The head of a tile cutter carries a small plastic oil pot, which swings with the lever and travels in vans. Close its mouth so that it doesn't spill, yet lets air in as a wick draws oil out.

The mouth is 24 × 48 mm inside with 3 mm corners, and narrows by 1.5° per side going down. The walls are 2 mm thick, so the rim is 28 × 52 mm with 5 mm corners. A filling nipple enters through one wall, and its seat begins 6.5 mm below the rim. Oil goes in there, so the closure normally stays put, but fingers must be able to pull it for cleaning. A felt 10 mm thick lies on the pot's floor and soaks up the filling. Above the rim there is a hollow at least 29 mm wide and 45 mm high. 2,000 a year.

I make the closure a one-piece bung in NBR, which resists oil and seals by its own squeeze, with no thread or clip.

A 2 mm brim matches the pot's rim, 28 × 52 mm. Below it a plug, 21.5 × 45.5 mm, goes 4.5 mm deep and stays clear of the nipple. Only a narrow ring round the plug touches the wall. It stands out 1.6 mm and is squeezed by about a quarter, enough to seal and hold while the bung can still be pulled.

A round knob, 18 mm across and 7 mm high above the brim, gives the fingers a hold once the pot is unscrewed from the lever. It is hollow from below, which avoids a thick lump of rubber, and a 1.5 mm hole through its top lets air in. The hole is always open, so it is the felt that keeps the oil from running out when the pot tips; the pot must get no more oil than the felt soaks up. The part is transfer moulded; two slides form the neck above the ring, so that no flash line crosses the seal.

CAD program (FreeCAD, mm):

```python
"""Oil lid. A vented rubber bung, which stays in when the pot is filled."""

import math

import FreeCAD as App
import Part
from FreeCAD import Vector

DRAFT = 1.5
WALL = 2
POT_W = 28
POT_L = 52
LID_NECK = 2

Z = Vector(0, 0, 1)


def rounded(width, length, radius, bottom, height):
    box = Part.makeBox(width, length, height, Vector(-width / 2, -length / 2, bottom))
    return box.makeFillet(radius, [e for e in box.Edges if e.BoundBox.ZLength > height / 2])


# drafted plate: two crossing trapezoid prisms and a quarter cone in each corner
radius = 5
inset = WALL * math.tan(math.radians(DRAFT))
x, y = POT_W / 2, POT_L / 2
cx, cy = x - radius, y - radius

across = Part.Face(Part.makePolygon([
    Vector(-x, -cy, 0),
    Vector(x, -cy, 0),
    Vector(x - inset, -cy, WALL),
    Vector(-x + inset, -cy, WALL),
    Vector(-x, -cy, 0),
])).extrude(Vector(0, 2 * cy, 0))
along = Part.Face(Part.makePolygon([
    Vector(-cx, -y, 0),
    Vector(-cx, y, 0),
    Vector(-cx, y - inset, WALL),
    Vector(-cx, -y + inset, WALL),
    Vector(-cx, -y, 0),
])).extrude(Vector(2 * cx, 0, 0))

corner = Part.makeCone(radius, radius - inset, WALL, Vector(0, 0, 0), Z, 90)
corners = [
    corner.rotated(Vector(0, 0, 0), Z, angle).translated(Vector(px, py, 0))
    for px, py, angle in [(cx, cy, 0), (-cx, cy, 90), (-cx, -cy, 180), (cx, -cy, 270)]
]

lid = across.multiFuse([along] + corners).removeSplitter()
top = max(lid.Faces, key=lambda face: face.CenterOfMass.z)
lid = lid.makeFillet(1, top.Edges)

lid = lid.fuse(Part.makeCone(9, 8.5, 9)).removeSplitter()
lid = lid.makeFillet(
    1, [e for e in lid.Edges if isinstance(e.Curve, Part.Circle) and e.Curve.Radius > 8]
)

plug = rounded(POT_W - 6.5, POT_L - 6.5, 1.75, -4.5, 4.5)
ring = rounded(  # sealing ring, squeezed by a quarter
    POT_W - 6.5 + 2 * 1.6, POT_L - 6.5 + 2 * 1.6, 1.75 + 1.6, -LID_NECK - 1.5, 1.5
)
lid = lid.multiFuse([plug, ring]).removeSplitter()

lid = lid.cut(Part.makeCone(6, 5.5, 10, Vector(0, 0, -4.5)))
lid = lid.cut(Part.makeCylinder(0.75, 10))

result = lid
Part.show(result)
```
